- Sliding stop of a handheld sheet bender; carries the rollers that guide the sheet.
- Datum: foot of the front face, mid-width. X rearward, Y sideways, Z up; mm.
- Forming rollers pass through: 32 diameter at Z 55.5, 28 at Z 24.5.
- Four upright guide rollers, 18 diameter, at X 8, Y ±25.5 and ±55.5, between faces at Z 28 and 55. Their 6 mm axles enter from below; M4 screws hold them from above, with key access.
- Two 626 bearings on M6 screws ahead of the face: Y ±40.5, Z 29.
- Slider: 25 wide, X 22 to 38, Z 2 to 76. M4 threads on top at X 30 ± 4.25, Y ±7.5; below at X 28.5, Y ±7.5. Its foot has a squaring shoulder at X 35. An M8 stud enters from above at X 30.
- 100 N on any roller; rain; 3,000 yearly.

So many mountings at set positions suit one folded sheet: 2 mm 304 stainless, laser-cut and bent, with no special die and no coating.

The body is a channel 128 × 78 × 19 mm, stiffened by 8 mm lips. Eight tabs fold back out of windows in the face and hold the guide rollers top and bottom. Posts 13 mm wide remain between the windows for the support bearings. The keyhole opening clears the upper forming roller by about 0.5 mm.

Both flanges run on rearward to grip the slider. The lower one ends at X 35, against the shoulder, so the sheet's push seats the fence square. Its screw holes are a close 4.3 mm.

Axle holes are 6.2 mm through the bottom flange and lower tabs. Above, 4.5 mm holes pass the screws and their key. All are drilled after folding, since the larger ones come within 0.9 mm of the bends and would distort if cut flat. Reliefs 2 mm wide beside the tabs keep the bends from tearing.

CAD program (CadQuery, mm):

```python
"""Fence."""

import cadquery as cq

WIDE = (12, 28, 8)  # 6001-ZZ
SUPPORT = (6, 19, 6)  # 626-ZZ
LOWER_Z = 24.5
T, BEND_R = 2, 2
OUTER_R = BEND_R + T
FENCE_W, FENCE_H, FENCE_D, LIP, CORNER_R = 128, 78, 19, 8, 2
POST_Y, POST_W = 40.5, 13
RELIEF = T
TAB_LOW, TAB_HIGH, TAB_D = 28, 55, 12.5  # the faces that the guide rollers stand between
KEY_TOP, KEY_TOP_W, KEY_FOOT, KEY_FOOT_W = 72, 33, 8.5, 30  # opening for the forming rollers
M4_CLEAR, M8_CLEAR = 4.5, 9
M6_CLOSE = 6.2  # places the support screws and the guide axles
M4_CLOSE = 4.3  # keeps the fence's foot against the slider's shoulder
GUIDE_X, GUIDE_OFFSET = 8, 15
GUIDE_YS = [side * POST_Y + way * GUIDE_OFFSET for side in (-1, 1) for way in (-1, 1)]
SUPPORT_Z = LOWER_Z + (WIDE[1] - SUPPORT[1]) / 2  # tops level with the wide roller
SLIDER_X, SLIDER_L, SLIDER_W = 30, 16, 25
SLIDER_REAR = SLIDER_X + SLIDER_L / 2
SCREW_PITCH = (8.5, 15)
SHOULDER = 3  # at the rear of the foot; the fence butts on it and so stands square to the rods that the slider runs on
FOOT_SCREWS = [(-SHOULDER / 2, side * SCREW_PITCH[1] / 2) for side in (-1, 1)]


def fence_tab(width):
    """A tab that leaves the face at z = 0, upward, and is folded to the rear."""
    return (
        cq.Workplane("XZ")
        .moveTo(0, 0)
        .radiusArc((OUTER_R, OUTER_R), OUTER_R)
        .lineTo(TAB_D, OUTER_R)
        .lineTo(TAB_D, BEND_R)
        .lineTo(OUTER_R, BEND_R)
        .radiusArc((T, 0), -BEND_R)
        .close()
        .extrude(width / 2, both=True)
        .edges("|Z and >X")
        .fillet(CORNER_R)
    )


post_in, post_out, end = POST_Y - POST_W / 2, POST_Y + POST_W / 2, FENCE_W / 2
low, high = TAB_LOW - OUTER_R, TAB_HIGH + OUTER_R  # where the tabs' bends begin

# lipped channel
inside = (
    cq.Workplane("XY", origin=(T, 0, T))
    .box(FENCE_D - 2 * T, FENCE_W, FENCE_H - 2 * T, centered=(False, True, False))
    .edges("|Y")
    .fillet(BEND_R)
)
opening = cq.Workplane("XY", origin=(FENCE_D, 0, FENCE_H / 2)).box(FENCE_D, FENCE_W, FENCE_H - 2 * LIP)
fence = (
    cq.Workplane("XY")
    .box(FENCE_D, FENCE_W, FENCE_H, centered=(False, True, False))
    .edges("|Y")
    .fillet(OUTER_R)
    .cut(inside)
    .cut(opening)
)
fence = (
    fence.edges("|X")
    .edges(cq.selectors.BoxSelector((0, -FENCE_W, LIP - T), (2 * FENCE_D, FENCE_W, FENCE_H - LIP + T)))
    .fillet(CORNER_R)
)

# windows, keyhole and reliefs in the face
keyhole = (
    cq.Workplane("YZ")
    .moveTo(-KEY_TOP_W / 2, high)
    .threePointArc((0, KEY_TOP), (KEY_TOP_W / 2, high))
    .close()
    .extrude(T)
    .moveTo(0, KEY_FOOT + KEY_FOOT_W)
    .slot2D(2 * KEY_FOOT_W, KEY_FOOT_W, 90)
    .extrude(T)
)
face_middle = (0, 0, (low + high) / 2)
posts = (
    cq.Workplane("YZ", origin=face_middle)
    .pushPoints([(-POST_Y, 0), (POST_Y, 0)])
    .rect(POST_W, high - low)
    .extrude(T)
)
windows = cq.Workplane("YZ", origin=face_middle).rect(FENCE_W, high - low).extrude(T).cut(posts)
reliefs = (
    cq.Workplane("YZ", origin=face_middle)
    .pushPoints([(side * POST_Y + way * (POST_W + RELIEF) / 2, 0) for side in (-1, 1) for way in (-1, 1)])
    .slot2D(high - low + RELIEF, RELIEF, 90)
    .extrude(T)
)
support_holes = (
    cq.Workplane("YZ")
    .pushPoints([(-POST_Y, SUPPORT_Z), (POST_Y, SUPPORT_Z)])
    .circle(M6_CLOSE / 2)
    .extrude(T)
)
fence = fence.cut(keyhole).cut(windows).cut(reliefs).cut(support_holes)

# eight tabs, folded back out of the windows
for root, turn, key in ((low, 0, KEY_FOOT_W / 2), (high, 180, KEY_TOP_W / 2)):
    for y0, y1 in ((key, post_in - RELIEF), (post_out + RELIEF, end)):
        tab = fence_tab(y1 - y0).rotate((0, 0, 0), (1, 0, 0), turn)
        for side in (-1, 1):
            fence = fence.union(tab.translate((0, side * (y0 + y1) / 2, root)))

# both flanges run on, between two reliefs, and take the slider between them
for outside, way, rear in ((0, 1, SLIDER_REAR - SHOULDER), (FENCE_H, -1, SLIDER_REAR)):
    gap = (
        cq.Workplane("XY", origin=(FENCE_D, 0, outside))
        .rect(2 * OUTER_R, SLIDER_W + RELIEF)
        .extrude(way * LIP)
        .pushPoints([(0, -(SLIDER_W + RELIEF) / 2), (0, (SLIDER_W + RELIEF) / 2)])
        .slot2D(2 * OUTER_R + RELIEF, RELIEF)
        .extrude(way * LIP)
    )
    seat = (
        cq.Workplane("XY", origin=(FENCE_D - OUTER_R, 0, outside))
        .rect(rear - FENCE_D + OUTER_R, SLIDER_W, centered=(False, True))
        .extrude(way * T)
        .edges("|Z and >X")
        .fillet(CORNER_R / 2)
    )
    fence = fence.cut(gap).union(seat)
fence = (
    fence.copyWorkplane(cq.Workplane("XY", origin=(SLIDER_X, 0, FENCE_H)))
    .pushPoints([(0, 0)])
    .hole(M8_CLEAR, T)
    .rarray(*SCREW_PITCH, 2, 2)
    .hole(M4_CLEAR, T)
)
fence = (
    fence.copyWorkplane(cq.Workplane("XY", origin=(SLIDER_X, 0, T)))
    .pushPoints(FOOT_SCREWS)
    .hole(M4_CLOSE, T)
)

# through each flange and the tabs behind it: above for key and axle screw, below for the axle
guides = [(GUIDE_X, y) for y in GUIDE_YS]
fence = (
    fence.copyWorkplane(cq.Workplane("XY", origin=(0, 0, FENCE_H)))
    .pushPoints(guides)
    .hole(M4_CLEAR, FENCE_H - TAB_HIGH)
)
fence = (
    fence.copyWorkplane(cq.Workplane("XY", origin=(0, 0, TAB_LOW)))
    .pushPoints(guides)
    .hole(M6_CLOSE, TAB_LOW)
)

result = fence
```
